Two V-belts run in a case under a cutter spindle and its motor. This part closes its top and carries the rest. Left and right heads are mirrored.

- Datum: the spindle's axis, its bearing cap's underside, and the line to the motor's axis, 376.5 mm away.
- The cap has four M6 threads on a 95 mm circle, turned 5 degrees from that line, away from the guard's side. The spindle is 33 mm thick here.
- The motor's nose, 74 mm across, reaches 6 mm below the cap. It moves 18 mm in and 20 mm out, at the same 5 degrees to the line.
- A 2.5 kg pan hangs on 16 mm pillars with M6 threads, 100 and 250 mm along the line. Its end radii are 56 mm at the spindle, 86 mm at 396.5 mm.
- A sheet guard curves round the motor at 108 mm inside radius. Its free end needs backing at 45 and 95 degrees from the line beyond the motor.
- 120 a year.

The lid hangs from the bearing cap alone and reaches 427 mm beyond it, so it has to be stiff. It is 6 mm thick and weighs 3 kg; with the pan that makes about 55 N. Taken as 120 mm wide and evenly loaded, it sags by 55 N x 427³ / (8 x 210000 x 2160) = 1.2 mm.

Its outline follows the pan. Two ears, 20 mm wide, stand out beyond it and end 1 mm short of the outer guard, so a push on the guard's free end is stopped there.

The motor passes through a slot of 118 x 80 mm. That covers its 38 mm of travel and leaves 3 mm beside the nose at the present setting, and 1.2 mm with the motor fully out. The spindle has a 40 mm hole, 3.5 mm clear all round.

All of this is flat, so it is laser-cut from mild steel S235 and zinc-plated. Every hole is plain and goes straight through. Turned over, the same lid therefore fits the mirrored head.

CAD program (build123d, mm):

```python
"""Belt case lid. z = 0 is the middle of its thickness, 3 below the bearing cap's underside."""

import math
from functools import cache
from typing import NamedTuple
from build123d import *

CLEAR = {4: 4.5, 5: 5.5, 6: 6.6, 8: 9, 10: 11, 12: 13.5, 16: 17.5}  # ISO 273 clearance holes
SHEET_BREAK = 0.3
THIN_SHEET = 2
PLATE = 6
MOTOR_X = 375
MOTOR_Y = -33
MOTOR_IN, MOTOR_OUT = 18, 20  # the motor slides in to take the belts, and out to tighten them
BEARING_CAP_CIRCLE = 95
BAND_MOTOR_R = 110
CASE_SPINDLE_R = 56
CASE_MOTOR_R = 86
CASE_SPINDLE_HOLE = 40
CASE_MOTOR_HOLE = 80
CASE_PILLARS = (100, 250)
CASE_EARS, CASE_EAR_W = (-95, -45), 20  # back the free end of the belt guard
X = Vector(1, 0, 0)
Z = Vector(0, 0, 1)


def polar(r, angle):
    return r * math.cos(math.radians(angle)), r * math.sin(math.radians(angle))


class Slots(NamedTuple):
    """Like slots with round ends: the middles of their mouths, the way into the metal, and the way that they run."""

    places: list
    way: Vector
    along: Vector
    length: float
    width: float
    depth: float


def slot(table):
    for row in table.values():
        with BuildSketch(*[Plane(p, x_dir=row.along, z_dir=row.way) for p in row.places]) as mouths:
            SlotOverall(row.length, row.width)
        extrude(mouths.sketch, row.depth, dir=row.way, mode=Mode.SUBTRACT)


def break_sheet_edges(sheet, thickness):
    """Where the narrow, cut faces meet the two skins."""
    cut = sheet.faces().filter_by(lambda face: 2 * face.area < thickness * sum(edge.length for edge in face.edges()))
    on_skins = (sheet.faces() - cut).edges()
    chamfer([edge for edge in cut.edges() if edge in on_skins], SHEET_BREAK)


MOTOR_SLOT, MOTOR_SLOT_X = MOTOR_IN + MOTOR_OUT, (MOTOR_OUT - MOTOR_IN) / 2
CASE_SCREWS = [polar(BEARING_CAP_CIRCLE / 2, 90 * k) for k in range(4)]
BELT_SPAN, BELT_WAY = math.hypot(MOTOR_X, MOTOR_Y), math.degrees(math.atan2(MOTOR_Y, MOTOR_X))
CASE_SPAN = BELT_SPAN + MOTOR_OUT
CASE_SLOPE = 90 + math.degrees(math.asin((CASE_MOTOR_R - CASE_SPINDLE_R) / CASE_SPAN))


def case_plan(inset=0):
    """The belt case's outline, with x from the spindle toward the motor."""
    small = [Vector(polar(CASE_SPINDLE_R - inset, angle)) for angle in (-CASE_SLOPE, 180, CASE_SLOPE)]
    large = [Vector(polar(CASE_MOTOR_R - inset, angle)) + X * CASE_SPAN for angle in (CASE_SLOPE, 0, -CASE_SLOPE)]
    with BuildSketch() as plan:
        with BuildLine():
            for end, other in ((small, large), (large, small)):
                ThreePointArc(*end)
                Line(end[2], other[0])
        make_face()
    return plan.sketch


@cache
def make_belt_case_lid():
    with BuildPart() as lid:
        with BuildSketch():
            add(case_plan())
            with Locations(*[Location((BELT_SPAN, 0), angle) for angle in CASE_EARS]):
                RectangleRounded(BAND_MOTOR_R - THIN_SHEET - 1, CASE_EAR_W, 5, align=(Align.MIN, Align.CENTER))
        extrude(amount=PLATE / 2, both=True)
        break_sheet_edges(lid, PLATE)
        Hole(CASE_SPINDLE_HOLE / 2)
        with PolarLocations(BEARING_CAP_CIRCLE / 2, len(CASE_SCREWS), -BELT_WAY):
            Hole(CLEAR[6] / 2)
        with Locations(*[X * x for x in CASE_PILLARS]):
            Hole(CLEAR[6] / 2)
        slot({"the motor slides here": Slots([(BELT_SPAN + MOTOR_SLOT_X, 0, -PLATE / 2)], Z, X, CASE_MOTOR_HOLE + MOTOR_SLOT, CASE_MOTOR_HOLE, PLATE)})
    return lid.part


result = make_belt_case_lid()
```
